A travelling robot runs on a welded steel bed that is levelled on uneven concrete, anchored and then grouted. This foot carries the bed's near beam.

- The beam is 101.6 mm wide, lies across the foot and stays joined to it for good. Its centreline is the datum.
- A flat bearer for a cable tray, 101.6 mm long along the beam, lies on the foot from 52 to 212 mm outside the datum. The tray's outer wall stands 200 mm out.
- Two M16 floor anchors hold each foot. Their nuts must be reachable with the tray in place.
- The foot must raise and tilt the beam before grouting. The bed weighs 720 kg, shared by 28 levelling points.
- In use up to 11 kN presses down as the robot passes.
- 800 a year.

The foot has to reach from the inner side of the beam to beyond the tray, so it becomes a plain plate, 240 × 352 mm. It is laser-cut from 12.7 mm S235, which welds directly to beam and bearer and needs no bending.

The two 17.5 mm anchor holes sit 224 mm outside the beam's centreline. That is 24 mm clear of the tray wall, so a 30 mm washer fits beside it. They are 180 mm apart, one on each side of the bearer.

Two M12 threads take jack screws, one on each side of the beam. With both, the fitter can lift the beam and also tilt it; a single screw could only lift. Together they carry about 2 × 720 × 9.81 / 28 = 500 N. The inner one stands 76 mm from the beam's centreline and the outer one 224 mm, so the inner one takes 500 × 224 / 300, about 380 N. The plate gives the thread a full diameter of engagement. Once the grout has set, it takes the 11 kN over the plate's area, and the screws have done their work. Until then the anchor nuts stay finger-tight: at full torque each anchor pulls with some 30 kN, which would bend the plate over the outer screw.

The part in build123d (millimetres):

```python
"""Near foot."""

from build123d import *

PLATE = 12.7
CLEAR = {3: 3.4, 4: 4.5, 5: 5.5, 6: 6.6, 8: 9, 10: 11, 12: 13.5, 16: 17.5, 20: 22}
FOOT_L = 240
NEAR_FOOT_Y = (-600, -248)
ANCHOR_X = 90
ANCHOR_INSET = 26
UP = (0, 0, 1)
FORE = (1, 0, 0)
LEFT = (0, 1, 0)
HANGING = (Align.CENTER, Align.CENTER, Align.MAX)
CENTRE, CUT = [(0, 0)], Mode.SUBTRACT


def both(value):
    return -value, value


def spots(normal, level, points=CENTRE):
    """Places on the face that looks along normal; the points give the other two coordinates."""
    k = [abs(c) for c in normal].index(1)
    return [Plane((*p[:k], level, *p[k:]), x_dir=LEFT if k == 0 else FORE, z_dir=normal).location for p in points]


def drill(places, diameter, depth):
    with Locations(*places):
        Cylinder(diameter / 2, depth, align=HANGING, mode=CUT)


def foot_plate(length, width, jacks, anchors=both(ANCHOR_X)):
    """Its outer edge lies on y = 0, and the beam's centreline on y = 250. The bed is levelled on the jack screws, and the feet are then grouted."""
    with BuildPart() as foot:
        with BuildSketch():
            RectangleRounded(length, width, 12, align=(Align.CENTER, Align.MIN))
        extrude(amount=PLATE)
        for x in anchors:
            drill(spots(UP, PLATE, [(x, ANCHOR_INSET)]), CLEAR[16], PLATE)
        drill(spots(UP, PLATE, jacks), 12, PLATE)
    return foot.part


width = NEAR_FOOT_Y[1] - NEAR_FOOT_Y[0]

result = foot_plate(FOOT_L, width, [(0, ANCHOR_INSET), (0, width - ANCHOR_INSET)])
```
